The left pole of a three-pole switch is pulled round by a coupling bar. Design the link between the bar and that pole's lever.

All lengths run from the left lever's pin, 12 mm in diameter, along the bar. The next lever's pin is at 400 mm. The bar is a flat strip, 40 x 3 mm, lying directly on top of your link. It starts at 64 mm and has two slots, 9 mm wide and 20 mm long, centred at 81 and 106 mm. They take M8 bolts, and let the fitter time this pole against the others.

A frozen pole can load the link with 820 N, pull or push. It swings freely on the pin, outdoors, in ice. 1,500 a year.

Push is the hard case, because a thin strip buckles before it yields. At 40 x 3 mm, matching the bar, the strip buckles over the 400 mm between pins at about π² x 210,000 x 90 / 400² = 1,170 N, against 820 N. The margin is modest, but the overlap with the bar doubles the thickness over part of the length.

The link is laser cut from S235 and zinc plated. The pin's hole is 12.4 mm, for free turning with zinc and grease, and the strip runs 15 mm past its centre. Bearing pressure on the pin is 820 / (12 x 3) = 23 MPa.

The bolt holes are plain 9 mm rounds at 83 and 108 mm. The slots in the bar already give the adjustment, and a second set would only reduce the clamped area. The link ends 15 mm beyond the last bolt.

The model, in build123d:

```python
"""Left link."""

from build123d import *

CLEAR = {5: 5.5, 6: 6.6, 8: 9, 10: 11, 12: 14}
RUN_PLAY = 0.4
CORNER_R = 1
POLE_PITCH = 400
PIN_D = 12
BAR_W = 40
BAR_T = 3
BAR_END = 15
BAR_BOLTS = 25
BAR_JOINT_X = (-304.5, 116.5)  # from the middle lever's pin
FROM_LEFT = (Align.MIN, Align.CENTER)


def flat_bar(start, end, width, thickness, holes):
    """A strip along x, with holes (x, diameter) on its middle line."""
    with BuildPart() as part:
        with BuildSketch() as outline:
            with Locations((start, 0)):
                Rectangle(end - start, width, align=FROM_LEFT)
            fillet(outline.vertices(), CORNER_R)
            for x, d in holes:
                with Locations((x, 0)):
                    Circle(d / 2, mode=Mode.SUBTRACT)
        extrude(amount=thickness)
    return part.part


joint = POLE_PITCH + BAR_JOINT_X[0]

holes = [(0, PIN_D + RUN_PLAY), (joint - BAR_BOLTS / 2, CLEAR[8]), (joint + BAR_BOLTS / 2, CLEAR[8])]

result = flat_bar(-BAR_END, joint + BAR_BOLTS / 2 + BAR_END, BAR_W, BAR_T, holes)
```
